- Lies under a levelling leg of a hospital cart, so that the leg grips the floor and doesn't mark it.
- The leg ends in a flat metal disc. The pad is glued to it and lifts with the leg. The flat is 75 mm across, with a central recess of 16 mm that holds a screw head; a key must still reach that screw.
- Raised, the flat is 48 mm above the floor. The leg travels 50 mm and should still touch down in hollows 4 mm deep.
- Load: 300 N, straight down.
- Floors are wet at times and mopped with disinfectant.
- 240 a year.

The leg alone reaches only 2 mm below floor level, so the pad must add at least 2 mm to find a 4 mm hollow. At 3 mm thick it reaches 5 mm.

EPDM rubber stands water and disinfectants and grips a smooth floor. A plain flat ring can be die-cut from 3 mm sheet, with no mould.

The outside is 73 mm, so the edge stays 1 mm inside the disc's flat and doesn't hang over. The 20 mm hole clears the 16 mm recess by 2 mm all round, and the screw can be turned with the pad in place. The ring's area is 3,870 mm², so 300 N presses it with only 0.08 MPa and it hardly flattens.

CAD program (CadQuery, mm):

```python
"""Leg pad."""

import cadquery as cq

LEG_D = 85
LEG_WALL = 3
LEG_PAD_T = 3

pad = (
    cq.Workplane("XY")
    .circle((LEG_D - 2 * LEG_WALL - 6) / 2)
    .circle(20 / 2)
    .extrude(LEG_PAD_T)
)

result = pad
```
